Right arm for a rider figure on a toy quadcopter. It joins his shoulder to the handlebar, and must set itself at the correct angle when an assembler puts it on from the side.

Dimensions run from the toy's centreline (x to the right here), y aft, z up. The shoulder is a flat at x 7.4, centred at y 39.7, z 31.2. It has an oblong socket 5.0 × 2.6 mm at the face, long side along y, 1 mm deep and narrowing inward. The handlebar is a 3.2 mm round bar along x at y 17.2, z 24.3, and ends at x 15.2. The block under it reaches out to x 7.5.

Nothing moves once it is on. It takes knocks in crashes and gets wet. The rider, arms included, is ABS metallised under blue lacquer, with the glued faces left bare; the handlebar is plain black ABS. One per toy, 60,000 a year.

The arm is about 28 mm long and mostly 4 to 8 mm across, in ABS, which cements well to other ABS pieces on their bare faces. Solid, it would be too thick: above about 3.5 mm ABS sinks and forms voids, and the metallised surface shows every sink. So the arm is cored out from below, with a pocket about 2 mm wide along its middle from y 21, just behind the hand, to y 40 in the shoulder. There it narrows to about 1 mm; if it stopped at y 38, the shoulder would stay 3.6 mm thick, and 4.6 mm at the key. The pocket leaves about 1.2 to 2.3 mm of wall at the sides and, with its roof following the arm, about 2 mm at the top. The thickest spot left is about 3.4 mm, in the hand just behind the bar.

Two places fix it. At the shoulder a tapered oblong key, 1 mm high, enters the socket; being longer than it is wide, it sets the angle as well as the position. At the other end the hand lies over the bar in a half-round groove of 1.63 mm radius, 0.03 mm more than the bar. The groove runs straight through along x, so the arm slides on from the side and finds key and bar in the same movement. The hand ends near x 15, inside the end of the bar.

About 2 mm of plastic stays above the bar at the knuckles. Three shallow grooves 0.5 mm wide mark the fingers, and raised bands form a cuff and an elbow guard.

The part in CadQuery (millimetres):

```python
"""Rider right arm. In this program x runs to the toy's left, so the arm lies at negative x."""

import math
import cadquery as cq

DRAFT = 1
BAR_Y = 17.2
BAR_Z = 24.3
BAR_D = 3.2
PAD_X = 7.4
ARM = [(15.6, 9.2, 14.8, 24.4, 28), (18.5, 8.9, 15.1, 24.6, 28.7), (21.5, 9.3, 14.9, 24.2, 28.2), (24, 10.3, 14.7, 24, 27.8), (28, 10.1, 15.5, 23.6, 28.4),
       (32.5, 9.4, 15.4, 23.8, 29.6), (36, 6.6, 13.4, 26.2, 34), (43.5, 3.4, 11, 28, 35.2)]  # y, inner, outer, under, over
CUFF = [(22.6, 9.4, 15.2, 23.8, 28.2), (25, 9.8, 15.2, 23.7, 28.2)]
ELBOW_GUARD = [(28.8, 9.6, 15.9, 23.3, 28.9), (31.6, 9.2, 15.8, 23.4, 29.6)]
FINGER_GAPS = (10.5, 11.9, 13.3)
ARM_CORE = [(21, 11.1, 13.1, 26.2), (24, 11.5, 13.5, 25.8), (28, 11.8, 13.8, 26.4), (32.5, 11.4, 13.4, 27.5),
            (34, 10.7, 12.7, 28.3), (36, 9.4, 11.4, 30.6), (38, 8.7, 10.2, 32.4), (40, 8.5, 9.8, 32.6)]  # y, inner, outer, roof
SHOULDER = (39.7, 31.2)
KEY_L = 5.2
KEY_W = 2.8


def tan(degrees):
    return math.tan(math.radians(degrees))


def inset(points, by):
    """The polygon with every side moved inward."""
    area = sum(a[0] * b[1] - a[1] * b[0] for a, b in zip(points, points[1:] + points[:1]))
    moved = []
    for before, here, after in zip(points[-1:] + points[:-1], points, points[1:] + points[:1]):
        u = (cq.Vector(here) - cq.Vector(before)).normalized()
        v = (cq.Vector(after) - cq.Vector(here)).normalized()
        step = cq.Vector(-u.y - v.y, u.x + v.x) * (math.copysign(1, area) * by / (1 + u.dot(v)))
        moved.append((here[0] + step.x, here[1] + step.y))
    return moved


def tapered(points, z0, z1, draft=DRAFT):
    """A prism that has the outline at z0 and narrows toward z1 by the draft."""
    lean = abs(z1 - z0) * tan(draft)
    wires = [
        cq.Wire.makePolygon([cq.Vector(x, y, z) for x, y in outline], close=True)
        for outline, z in ((points, z0), (inset(points, lean), z1))
    ]
    return cq.Workplane(obj=cq.Solid.makeLoft(wires, True))


def section(x, y0, y1, z0, z1):
    """The full oval across X at x."""
    y, half, mid, edges, power = (y0 + y1) / 2, (y1 - y0) / 2, (z0 + z1) / 2, [], 2.2
    for high in (z1 - mid, z0 - mid):
        lean = min(tan(2) * abs(high), 0.6 * half)
        turns = [k * math.pi / 100 for k in range(101)]
        rise = [abs(math.sin(t)) ** (2 / power) if 0 < k < 100 else 0 for k, t in enumerate(turns)]
        fine = [
            cq.Vector(x, y + (half - lean * r) * math.copysign(abs(math.cos(t)) ** (2 / power), math.cos(t)), mid + high * r)
            for t, r in zip(turns, rise)
        ]
        run = [0]
        for a, b in zip(fine, fine[1:]):
            run.append(run[-1] + (b - a).Length)
        points = [fine[0]]
        i = 0
        for k in range(1, 8):
            s = run[-1] * k / 8
            while run[i + 1] <= s:
                i += 1
            points.append(fine[i] + (fine[i + 1] - fine[i]) * ((s - run[i]) / (run[i + 1] - run[i])))
        points.append(fine[-1])
        ways = [cq.Vector(0, -lean, way * high).normalized() * (run[-1] / 8) for way in (1, -1)]
        edges.append(cq.Edge.makeSpline(points, tangents=ways, parameters=list(range(9)), scale=False))
    return cq.Wire.assembleEdges(edges)


def domed(rows, start, end, count=22):
    """Rows (x, y0, y1, z0, z1) with both ends domed, at even steps on curves that never overshoot."""
    for way, depth in ((1, start), (-1, end)):
        (x, y0, y1, z0, z1), *rest = rows[::way]
        y, z = (y0 + y1) / 2, (z0 + z1) / 2
        dome = [
            (x + way * depth * (1 - math.sqrt(1 - f * f)), y + (y0 - y) * f, y + (y1 - y) * f, z + (z0 - z) * f, z + (z1 - z) * f)
            for f in (0.15, 0.3, 0.5, 0.7, 0.85, 0.95, 1)
        ]
        rows = (dome + rest)[::way]
    steps = [math.hypot(b[0] - a[0], max(abs(v - u) for u, v in zip(a[1:], b[1:]))) for a, b in zip(rows, rows[1:])]
    rates = [[(v - u) / h for u, v in zip(a, b)] for a, b, h in zip(rows, rows[1:], steps)]
    slopes = [
        rates[0],
        *([2 * p * q / (p + q) if p * q > 0 else 0 for p, q in zip(a, b)] for a, b in zip(rates, rates[1:])),
        rates[-1],
    ]
    out = []
    for i in range(count):
        s, k = i * sum(steps) / (count - 1), 0
        while k < len(steps) - 1 and s > steps[k]:
            s, k = s - steps[k], k + 1
        t, h = s / steps[k], steps[k]
        out.append([
            (1 + 2 * t) * (1 - t) ** 2 * a + t * (1 - t) ** 2 * h * p + t * t * (3 - 2 * t) * b + t * t * (t - 1) * h * q
            for a, b, p, q in zip(rows[k], rows[k + 1], slopes[k], slopes[k + 1])
        ])
    return out


ALONG_ARM = cq.Location((0, 0, 0), (0, 0, 1), 90)


def sculpted(rows, start, end):
    loft = cq.Solid.makeLoft([section(*row) for row in domed(rows, start, end)])
    return cq.Workplane(obj=loft.moved(ALONG_ARM))


def pip(y, z):
    """A shallow oblong key that locates a limb on the body and sets its angle."""
    height = 1.2
    lean = height * tan(35)
    base = cq.Sketch().rect(KEY_L, KEY_W).vertices().fillet(0.4)
    tip = cq.Sketch().rect(KEY_L - 2 * lean, KEY_W - 2 * lean).vertices().fillet(0.4)
    return (
        cq.Workplane("YZ", origin=(-PAD_X - 0.2, y, z))
        .placeSketch(base, tip.moved(cq.Location((0, 0, height))))
        .loft(ruled=True)
    )


def arm_body():
    beside_pad = cq.Workplane("XY", origin=(-PAD_X, 0, -10)).box(30, 80, 60, centered=False)
    return sculpted(ARM, 1.8, 4).cut(beside_pad)


def arm_core():
    """The pocket that keeps the walls thin; it is open below, and its roof follows the arm."""
    plan = [*((-inner, y) for y, inner, _, _ in ARM_CORE), *((-outer, y) for y, _, outer, _ in reversed(ARM_CORE))]
    side = [(20, 20), *((y, roof) for y, _, _, roof in ARM_CORE), (41, 20)]
    under_roof = cq.Workplane("YZ", origin=(-20, 0, 0)).polyline(side).close().extrude(15)
    return tapered(plan, 23, 34).intersect(under_roof)


def make_rider_right_arm():
    body = arm_body()
    knuckles = body.translate((0, 0.33, -0.3))
    finger_gaps = (
        cq.Workplane("XY", origin=(0, BAR_Y - 0.8, BAR_Z))
        .pushPoints([(-x, 0) for x in FINGER_GAPS])
        .rect(0.5, 6)
        .extrude(31 - BAR_Z)
        .cut(knuckles)
    )
    bar = (
        cq.Workplane(cq.Plane(origin=(-20, BAR_Y, BAR_Z), xDir=(0, 0, -1), normal=(1, 0, 0)))
        .circle(BAR_D / 2 + 0.03)
        .extrude(20)
    )
    return (
        body.union(sculpted(CUFF, 0.7, 0.7))
        .union(sculpted(ELBOW_GUARD, 0.7, 0.7))
        .union(pip(*SHOULDER))
        .cut(finger_gaps)
        .cut(bar)
        .cut(arm_core())
    )


result = make_rider_right_arm()
```
